Design the piece that joins a motor's magnet ring to the sun gear in a robot's joint drive: 5.1 N m at the peak, 4,410 rpm, 600 a year.

Measure forward from the front face of the rear bearing, which is 10 x 15 x 4 mm and lies behind that face. The magnet ring, 68.06 mm in bore, is bonded on from 3.5 to 23.5 mm. Inside it a fixed gear tube, 63.6 mm in diameter, reaches back to 4.1 mm; the motor's coils begin at a diameter of 74.2 mm, and the fixed end shield's face is at 0. The sun gear's hexagonal shank, 6.02 mm across flats, is pressed in from 3.5 to −3.5 mm. An encoder ring magnet, 13 x 9 x 1.2 mm, must turn with the rotor from −4.3 to −5.5 mm, and a fixed-length rod with a 2.5 mm disc magnet passes along the axis to the same place.

Gear tube and magnets leave 2.2 mm of radius between them, so the hub is a thin cup. Its sleeve is 1.5 mm thick and clears the tube by 0.7 mm. The peak torque puts only 5.1 / (2π x 0.034² x 0.020) = 35 kPa on the magnets' bond.

I turn it from 7075 aluminium, so that sleeve, bearing stub and magnet spigot can run true to each other. A shoulder 70 mm in diameter stops the magnet ring and stays 2.1 mm clear of the coils. The web behind it is 2.5 mm thick and ends 1 mm ahead of the end shield.

The 10.00 mm stub becomes a press fit in the bearing once the sun gear's shank is in it. Behind it an 8.94 mm spigot centres the encoder ring, and the step keeps that ring 0.3 mm off the bearing.

The hexagon goes right through, which lets a broach pass and leaves room for the disc magnet. Round the pressed shank the stub is still 1.5 mm thick at the corners; the strong alloy helps there. The shank's 0.02 mm of interference swells the stub by about 0.01 mm, and that alone makes it about 0.01 mm tight in the bearing. A stub turned to 10.01 mm would sit about 0.02 mm tight, which can take up all the bearing's running clearance.

CAD program (build123d, mm):

```python
"""Large rotor hub. Forward is +z; the rear bearing's front face is z = -42, and z = 0 is the joint's output face."""

import math
from dataclasses import dataclass
from build123d import *

BOND = 0.06
LEAD = 0.4  # lead-in chamfer
BEARINGS = {"683": (3, 7, 3), "685": (5, 11, 5), "6700": (10, 15, 4), "6001": (12, 28, 8)}


@dataclass(frozen=True)
class Module:
    """A joint module. Its output face is z = 0, its body lies toward -z and its sockets look along +x."""
    name: str
    d: float  # housing
    bore: float  # stator seat
    gap: float  # air gap diameter
    stack: float  # length of the laminations
    cup: float  # rotor seat
    gear: float  # module of the teeth
    ring_teeth: int  # one ring gear serves both stages
    faces: tuple  # width of the planets, first and second stage
    bearing: tuple  # crossed roller: bore, outside, width
    pilot_bearing: str
    nose: float  # pilot of the housing
    setback: float  # its end behind the output face
    seat: float  # mounting face behind the output face
    front: float  # front wall
    collar: float  # flange of the ring gear
    mount: tuple  # bolt circle, thread, screw length
    output: tuple  # bolt circle, thread, screw length
    pad: float  # link under the heads of the output screws
    pilot: float
    dowel: float
    lid: tuple  # thread and length of the cover screws
    board: str
    rated: float
    peak: float
    speed: float

    SUN_TEETH = (24, 30)  # first and second stage, each with three planets
    LIP = 2  # output face to bearing
    ratio = property(lambda m: round(math.prod(1 + m.ring_teeth / teeth for teeth in m.SUN_TEETH), 3))
    shaft = property(lambda m: BEARINGS[m.pilot_bearing][0] + 1)  # of the first sun, through the hollow second one
    bolts = property(lambda m: circle_of(m.output[0], 4, 45) if m.board == "Mini" else circle_of(m.output[0]))
    race = property(lambda m: (m.bearing[0] + m.bearing[1]) / 4)
    hub = property(lambda m: BEARINGS[m.pilot_bearing][1] + m.output[1] - 0.5)
    z_bearing = property(lambda m: -m.LIP - m.bearing[2])
    z_flange = property(lambda m: m.z_bearing + 1)
    z_hub = property(lambda m: m.z_flange + 1.5)
    z_carrier = property(lambda m: m.pad - m.output[2] - 0.5)
    z_wall = property(lambda m: -m.seat - m.front)
    z_collar = property(lambda m: m.z_wall - m.collar)
    z_core = property(lambda m: m.z_collar - 3)
    z_web = property(lambda m: m.z_core - m.stack)
    z_shield = property(lambda m: m.z_web - 3.5)
    z_end = property(lambda m: m.z_shield - 1.5)
    z_rim = property(lambda m: m.z_shield - 5)
    z_magnet = property(lambda m: m.z_rim - 0.5)
    z_board = property(lambda m: m.z_rim - 2)
    z_back = property(lambda m: m.z_board - 11.5)
    board_d = property(lambda m: m.bore - 3.5)
    lid_circle = property(lambda m: (m.d + m.bore) / 2)
    board_screws = property(lambda m: [(math.sqrt((m.board_d / 2 - 3.25) ** 2 - y * y), y) for y in (-17, 17)])
    terminals = property(lambda m: [(-math.sqrt((m.gap / 2 + 1) ** 2 - y * y), y) for y in (-m.gap / 5, 0, m.gap / 5)])
    terminal_d = property(lambda m: 1.5 if m.board == "Large" else 1)
    contacts = property(lambda m: 1 if m.board == "Mini" else LEG_CONTACTS)  # of a socket, for each pole of the supply
    socket_y = property(lambda m: SOCKETS[m.contacts][0])
    notch = property(lambda m: SOCKETS[m.contacts][1])
    socket_x = property(lambda m: math.sqrt((m.board_d / 2) ** 2 - (m.notch / 2 - 1) ** 2))


LARGE = Module("Large", d=98, bore=89, gap=74, stack=20, cup=68, gear=0.6, ring_teeth=96, faces=(5.5, 12), bearing=(50, 66, 8), pilot_bearing="685", nose=71, setback=0.5, seat=8, front=3, collar=4.5,
               mount=(81, 4, 10), output=(42, 5, 20), pad=4, pilot=25, dowel=4, lid=(2.5, 10), board="Large", rated=34, peak=100, speed=1260)
LEG_CONTACTS = 2  # contacts and wires side by side in each pole of a leg's supply
SOCKETS = {1: (6, 25), 2: (7.1, 29)}  # by the contacts in a pole: a driver's two sockets from its middle, and the notch for their plugs
RING_MAGNET = (9, 13)
RING_T = 1.2
SUN_HEX = 6  # across the flats of the sun's shank


def polar(r, angle):
    return r * math.cos(math.radians(angle)), r * math.sin(math.radians(angle))


def circle_of(diameter, count=6, start=30):
    return [polar(diameter / 2, start + 360 * k / count) for k in range(count)]


def shape(points):
    """A face from corners (u, v) or (u, v, radius)."""
    marks = []
    for a, b, c in zip([points[-1], *points], points, [*points[1:], points[0]]):
        at = Vector(*b[:2])
        u, v = (Vector(*a[:2]) - at).normalized(), (Vector(*c[:2]) - at).normalized()
        r, half = b[2] if len(b) > 2 else 0, math.radians(u.get_angle(v)) / 2
        marks.append([at + u * (r / math.tan(half)), at + (u + v).normalized() * (r / math.sin(half) - r), at + v * (r / math.tan(half))] if r else [at])
    return joined(marks)


def joined(marks):
    """Arcs (three points) and corners (one point), joined by straight lines."""
    edges = []
    for mark, after in zip(marks, [*marks[1:], marks[0]]):
        if len(mark) == 3:
            edges.append(Edge.make_three_point_arc(*mark))
        if (mark[-1] - after[0]).length > 1e-6:
            edges.append(Edge.make_line(mark[-1], after[0]))
    face = Face(Wire(edges))
    return face if face.normal_at().Z > 0 else -face


def chamfered(points):
    """A half section from corners (r, z) or (r, z, chamfer)."""
    out = []
    for a, b, c in zip([points[-1], *points], points, [*points[1:], points[0]]):
        out += [tuple(b[i] + (n[i] - b[i]) * b[2] / math.dist(n[:2], b[:2]) for i in (0, 1)) for n in (a, c)] if len(b) > 2 else [b]
    return out


def turned(points, plane=Plane.XY, mode=Mode.ADD):
    """Revolves a half section about the plane's normal."""
    revolve(plane * (Plane.XZ * shape(chamfered(points))), Axis(plane.origin, plane.z_dir), mode=mode)


m = LARGE

# The stub is turned to the bearing's bore: the sun's pressed shank swells it by the 0.01 mm that holds the bearing.
r, stub, spigot, shoulder = m.cup / 2, BEARINGS["6700"][0] / 2, (RING_MAGNET[0] - BOND) / 2, m.z_magnet + RING_T
with BuildPart() as part:
    turned([(0, m.z_web), (r - 1.5, m.z_web), (r - 1.5, m.z_core), (r, m.z_core, LEAD), (r, m.z_web), (r + 1, m.z_web), (r + 1, m.z_web - 2.5, LEAD),
            (stub + 0.7, m.z_web - 2.5), (stub + 0.7, m.z_shield), (stub, m.z_shield), (stub, shoulder, 0.2), (spigot, shoulder), (spigot, m.z_magnet, 0.2), (0, m.z_magnet)])
    with BuildSketch(Plane.XY.offset(m.z_web)):
        RegularPolygon(SUN_HEX / 2, 6, major_radius=False)
    extrude(amount=m.z_magnet - m.z_web, mode=Mode.SUBTRACT)

result = part.part
```
